This piece joins a robot joint's reducer to the next link. z = 0 is the link's face, and +z points to the reducer. Sizes in mm.

- Link: bore 86; twelve M3 on a 96 circle from 0°, 2 kN each; 3 mm dowel at 15°.
- Reducer: output face at z = 10, 70 spigot beyond it; sixteen M3 on a 62 circle from 0°, threads 8 deep. Their heads have room on the link side.
- A V-ring on that spigot needs a backing face at z = 13.
- The surrounding barrel has a 105 bore and starts at z = 1.
- On the axis: bearing 42 × 7, flush with z = 10, able to slide; its wave washer, 2 high; shaft seal 37 × 4; cable tube 13 × 0.7, fixed here. Leads leave the tube toward the link.
- Two M3 threads for a lead clamp on a 23 circle at 125° and 235°, face at z = -9.
- Peak torque 105 N m. 600 a year.

Everything here is concentric, so I turn it from 6061 bar, with the related bores cut in one clamping.

A 102 mm rim, 4 mm thick, carries the link's screws and turns inside the barrel with 1.5 mm to spare. Friction holds 12 × 2,000 × 0.15 × 0.048 = 173 N m, against 105. A 2.5 mm spigot centres the link. On the other side a collar reaches to z = 13, so it both pilots on the reducer and backs the V-ring.

The bore steps down from the reducer outward: bearing and washer, seal, then tube. Each goes in from the same side. The tube is bonded against a stop, and the mouth beyond is rounded to 1.2 mm so that leads meet no edge. The boss round it is 30 mm wide, enough for the two clamp threads.

The reducer's screw heads sit at z = 1. M3 × 16 screws then reach 7 mm into its threads. An annular recess on the link side saves weight.

CAD program (CadQuery, mm):

```python
"""Output flange 20."""

import math
import cadquery as cq

boss = 30  # round the output flange's mouth; the arm's is wide enough for a harness anchor
gear_d = 90
gear_spigot = 70
gear_shaft = 30
out_circle = 62
out_screws = 16
screws = 12  # on the output flange's rim
lip_seal = 37  # outside of the seal at the output end
v_ring = (6, 9)  # its height and its fitted width
wave = (35, 0.5, 2)  # the wave washer's bore, sheet and working height

GEAR_Z, OUTER_RING_Z = 10, 22  # the reducer's output face, and the face of its fixed ring
BEARING_W, BEARING_RISE = 7, 12  # series 6800: width, and outside less bore
LIP_SEAL_Z = -3.2
RIM_T, SPIGOT_L, SPIGOT_RING, TUBE_BOSS = 4, 2.5, 2, 9  # output flange
MOUTH_L, MOUTH_R = 1.5, 1.2  # its bell mouth, which stops the cable tube and keeps the harness off any edge
OUT_SCREW_Z = 1  # seat of the screws in the reducer's output
TUBE_D, TUBE_BORE = 13, 11.6  # cable tube; every harness plug passes its bore
FLANGE_ANCHOR_CIRCLE = 23
FLANGE_ANCHOR_ANGLES = (125, 235)
PLAY = 0.03
BOND = 0.05
RETAIN = 0.02
LINK_PLAY = 0.06  # of an output flange's spigot in its link, H7/f7
LEAD_IN = 0.4
CLEAR = {3: 3.4}
HEAD_ROOM = 6  # round an M3 socket head
DOWEL_D = 3

front_seat = gear_shaft + BEARING_RISE
washer_z = GEAR_Z - BEARING_W - wave[2]
v_ring_z = OUTER_RING_Z - v_ring[1]
rim_circle = gear_d + 6
rim_d = gear_d + 12
link_pilot = gear_d - 4
dowel_angle = 180 / screws


def half_section(*corners):
    """A closed outline through corners (diameter, z). A third number breaks that corner: a chamfer, or a radius if negative."""
    sketch = cq.Sketch().polygon([(c[0] / 2, c[1]) for c in corners + corners[:1]])
    for d, z, edge in (c for c in corners if len(c) > 2):
        corner = sketch.reset().vertices(cq.NearestToPointSelector((d / 2, z, 0)))
        if edge > 0:
            corner.chamfer(edge)
        else:
            corner.fillet(-edge)
    return sketch.reset()


def polar(circle, angle):
    return circle / 2 * math.cos(math.radians(angle)), circle / 2 * math.sin(math.radians(angle))


def flange_blank():
    """The output flange as turned. From the reducer outward its bore holds front bearing, wave washer, seal and cable tube."""
    seat, tube, hub, floor = front_seat + RETAIN, TUBE_D + BOND, gear_spigot + 5, LIP_SEAL_Z - 2
    profile = half_section(
        (TUBE_BORE, -TUBE_BOSS, -MOUTH_R),
        (boss, -TUBE_BOSS, LEAD_IN),
        (boss, floor, -0.8),
        (lip_seal + 4, floor, LEAD_IN),
        (lip_seal + 4, -SPIGOT_L, -0.8),
        (link_pilot - LINK_PLAY, -SPIGOT_L, LEAD_IN),
        (link_pilot - LINK_PLAY, 0),
        (rim_d, 0, LEAD_IN),
        (rim_d, RIM_T, LEAD_IN),
        (hub, RIM_T, -0.8),
        (hub, v_ring_z, LEAD_IN),
        (gear_spigot + PLAY, v_ring_z, LEAD_IN),
        (gear_spigot + PLAY, GEAR_Z),
        (seat, GEAR_Z, LEAD_IN),
        (seat, washer_z),
        (lip_seal, washer_z, 0.3),
        (lip_seal, LIP_SEAL_Z),
        (tube, LIP_SEAL_Z, 0.3),
        (tube, MOUTH_L - TUBE_BOSS),
        (TUBE_BORE, MOUTH_L - TUBE_BOSS),
    )
    return cq.Workplane("XZ").placeSketch(profile).revolve(360, (0, 0, 0), (0, 1, 0))


def flange_relief():
    """Inner and outer diameter of the recess that lightens an output flange."""
    return front_seat + 4, link_pilot - 2 * SPIGOT_RING


inner, outer = flange_relief()
relief = (
    cq.Workplane("XY", origin=(0, 0, -SPIGOT_L))
    .circle(outer / 2)
    .circle(inner / 2)
    .extrude(SPIGOT_L)
)
flange = flange_blank().cut(relief)

flange = (
    flange.copyWorkplane(cq.Workplane("YX"))
    .polarArray(out_circle / 2, 0, 360, out_screws)
    .cboreHole(CLEAR[3], HEAD_ROOM, OUT_SCREW_Z, GEAR_Z)
)

rim = cq.Workplane("XY", origin=(0, 0, RIM_T))
flange = (
    flange.copyWorkplane(rim)
    .polarArray(rim_circle / 2, 0, 360, screws)
    .hole(CLEAR[3], RIM_T)
)
flange = (
    flange.copyWorkplane(rim)
    .pushPoints([polar(rim_circle, dowel_angle)])
    .hole(DOWEL_D + 0.05, RIM_T)
)

flange = (
    flange.copyWorkplane(cq.Workplane("XY", origin=(0, 0, LIP_SEAL_Z)))
    .pushPoints([polar(FLANGE_ANCHOR_CIRCLE, a) for a in FLANGE_ANCHOR_ANGLES])
    .hole(3, TUBE_BOSS)  # M3 for a harness anchor, on the seal's dry side
)

result = flange
```
